Water at up to 276 bar enters a washing drone from a hose below and has to turn forward into its lance. With the hub's underside as datum, the inlet faces down at 55 mm and takes a G3/8 stud; the outlet's axis lies 18 mm down, points 2° below level and takes a G1/4 stud. Both studs enter 10 mm and tighten on bonded seals, 23.8 and 20.6 mm in diameter. The part hangs in a printed nylon holder that can be bored to 30 mm at most. The hose pulls down with 108 N, and a bump on the nozzle pushes back with 330 N. Flow is 13 L/min at full pressure and up to 42 L/min at low pressure, with cleaning agents. One per aircraft, 100 a year.

Pressure, detergents and two sealing threads call for solid stainless steel 316. The body is turned with its inlet; the outlet is then milled and tapped at its 2° droop.

The body is 26 mm in diameter and steps down to 24 mm over its last 10 mm. That shoulder rests in the holder and takes the hose's 108 N at about 1.6 MPa, so the pull does not depend on glue.

The 24 mm neck just covers the inlet's seal. Round the G3/8 thread it is the thinnest section under pressure: 27.6 × (12² + 8.33²) / (12² − 8.33²) = 79 MPa, against a yield of 205. The bore for this thread is 15.25 mm before it is tapped. ISO 228-1 allows 15.395 mm at most, so with a 15.5 mm bore, 0.1 mm over, the thread would fail its gauge.

For the outlet, a flat is milled 7.5 mm from the axis. There it is 21.2 mm wide, enough for the 20.6 mm seal.

A 6.5 mm riser joins the two ports. It is drilled 3.5 mm behind the centre, because the outlet's stud reaches past the axis and would otherwise cover more of it. Passivation finishes the part.

CAD program (build123d, mm):

```python
"""Manifold. The elbow from the hose to the lance; it hangs on its shoulder in the holder."""

from math import radians, tan
from build123d import *

G14 = 13.16
G38 = 16.66
STUD = 12
BELLY = 450
MANIFOLD_H = 55
PORT_DROP = 18
MANIFOLD_D = 26
MANIFOLD_Z = (-5, -45)
NECK_D = 24
PORT_FLAT = 7.5
RISER_D, RISER_Y, TAP_DRILL, PORT_DEPTH = 6.5, 3.5, {G14: 11.8, G38: 15.25}, 14.5
DROOP = 2
CUT = Mode.SUBTRACT
LANCE = Pos(0, 0, BELLY - PORT_DROP) * Rot(90 + DROOP, 0, 0)
FLIP = Rot(180, 0, 0)


def at(frame, x=0, y=0, z=0):
    return tuple((frame * Pos(x, y, z)).position)


def way(frame, x=0, y=0, z=0):
    return tuple((Vector(at(frame, x, y, z)) - frame.position).normalized())


def outline(points, plane=Plane.XY, radius=0):
    """A closed sketch through (u, v) or (u, v, corner radius)."""
    with BuildSketch(plane) as sketch:
        Polygon(*[p[:2] for p in points], align=None)
        for p in points:
            if r := p[2] if len(p) > 2 else radius:
                fillet(sketch.vertices().sort_by_distance((*p[:2], 0))[0], r)
    return sketch.sketch


def turn(points, frame=Location(), mode=Mode.ADD):
    """Revolves (radius, z) about the frame's z."""
    revolve(frame * outline(points, Plane.XZ), Axis(at(frame), way(frame, z=1)), mode=mode)


def rod(d, z0, z1, frame=Location(), mode=Mode.ADD):
    with Locations(frame * Pos(0, 0, (z0 + z1) / 2)):
        Cylinder(d / 2, abs(z1 - z0), mode=mode)


def drilled(d, depth, frame):
    """A blind hole along the frame's -z, with the drill's point."""
    turn([(0, 1), (d / 2, 1), (d / 2, -depth), (0, -depth - d / 2 / tan(radians(59)))], frame, CUT)


PORT = Pos(0, 0, -BELLY) * LANCE * Pos(0, 0, PORT_FLAT)
INLET = Pos(0, 0, -MANIFOLD_H) * FLIP


def manifold_profile():
    """(radius, z) of the outside, from the inlet up."""
    (top, shoulder), r = MANIFOLD_Z, MANIFOLD_D / 2
    return [(NECK_D / 2, -MANIFOLD_H), (NECK_D / 2, shoulder), (r, shoulder), (r, top - 1), (r - 1, top)]


with BuildPart() as part:
    turn([(0, -MANIFOLD_H), *manifold_profile(), (0, MANIFOLD_Z[0])])
    with Locations(PORT * Pos(0, MANIFOLD_D / 2, 0)):
        Box(MANIFOLD_D, 2 * MANIFOLD_D, MANIFOLD_D, align=(Align.CENTER, Align.CENTER, Align.MIN), mode=CUT)  # the seal's face
    for size, frame in ((G38, INLET), (G14, PORT)):
        rod(TAP_DRILL[size], -PORT_DEPTH, 1, frame, CUT)
        rod(size, -STUD, 1, frame, CUT)
    drilled(RISER_D, MANIFOLD_H - PORT_DROP, Pos(0, RISER_Y, 0) * INLET)

result = part.part
```
